Each corner of a mower's deck hangs from a lifting crank by one post, and the deck must come off downward without disturbing the crank. The crank turns 30 degrees each way on a shoulder screw whose M10 thread, 16 mm long, goes into the post; the screw's axis is 84 mm above the deck's top, and the post's face toward the crank stands 9.5 mm from the crank's middle. Two M10 screws come up through the 4 mm deck at 42 and 66 mm outward from that face, the chassis wall is 128 mm outward from it, a stalled lift can pull with 1.25 kN on each post, and 800 posts are needed a year.

One thread faces sideways and two face down, so the simplest shape is an angle: an upright leg for the crank's screw and a foot for the deck. With the threads in the post itself, the deck is unbolted from below and the pin stays in place.

It is laser-cut from 12 mm S235, 34 mm wide, and folded once. The thickness gives each M10 thread 12 mm of length. The inner bend radius of 18 mm ends 30 mm from the face, clear of the first foot hole at 42 mm.

That hole is the weak section. The moment there is 1.25 kN × 51.5 mm = 64 N m, and 24 mm of remaining width carries it at about 112 MPa. The foot is 80 mm long and stays well short of the chassis wall. The leg's top corners are rounded.

The model, in build123d:

```python
"""Deck post. An angle: it is pinned to its crank on the bench, and the deck is bolted to its foot from below."""

from build123d import *

DECK_Z = 156
LIFT_Z = 240
CRANK_T = 12
DECK_POST_W = 34
DECK_POST_FOOT = 80
DECK_POST_R = 18
DECK_POST_BOLTS = (42, 66)


def outline(points, radii=None):
    """A polygon with rounded corners."""
    with BuildSketch(mode=Mode.PRIVATE) as s:
        with BuildLine():
            Polyline(*points, close=True)
        make_face()
        radii = radii if isinstance(radii, (list, tuple)) else [radii] * len(points)
        for p, r in zip(points, radii):
            if r:
                fillet(s.vertices().sort_by_distance(Vector(p))[0], r)
    return s.sketch_local


def folded(points, t, r=None):
    """Section of a folded sheet. The points run along one face; the metal lies to their left."""
    r, pts = r or t, [Vector(p) for p in points]
    ways = [(b - a).normalized() for a, b in zip(pts, pts[1:])]
    lefts = [Vector(-w.Y, w.X) for w in ways]
    other = [p + (a + b) * (t / (1 + a.dot(b))) for p, a, b in zip(pts, lefts[:1] + lefts, lefts + lefts[-1:])]
    turns = [a.cross(b).Z > 0 for a, b in zip(ways, ways[1:])]
    near, far = [0, *(r + t if left else r for left in turns), 0], [0, *(r if left else r + t for left in turns), 0]
    return outline(pts + other[::-1], near + far[::-1])


def holes(plane, d, *places, depth=60):
    """Round holes through the part that is being built."""
    add([Solid.make_cylinder(d / 2, 2 * depth, Plane(plane.from_local_coords((u, v, -depth)), plane.x_dir, plane.z_dir)) for u, v in places], mode=Mode.SUBTRACT)


h, w = LIFT_Z - DECK_Z, DECK_POST_W / 2
with BuildPart() as p:
    with BuildSketch(Plane.XZ):
        add(folded([(0, h + w), (0, 0), (DECK_POST_FOOT, 0)], CRANK_T, DECK_POST_R))
    extrude(amount=w, both=True)
    fillet(p.edges().filter_by(Axis.X).group_by(Axis.Z)[-1], w - 3)
    holes(Plane.YZ, 10, (0, h))
    holes(Plane.XY, 10, *[(x, 0) for x in DECK_POST_BOLTS])

result = p.part
```
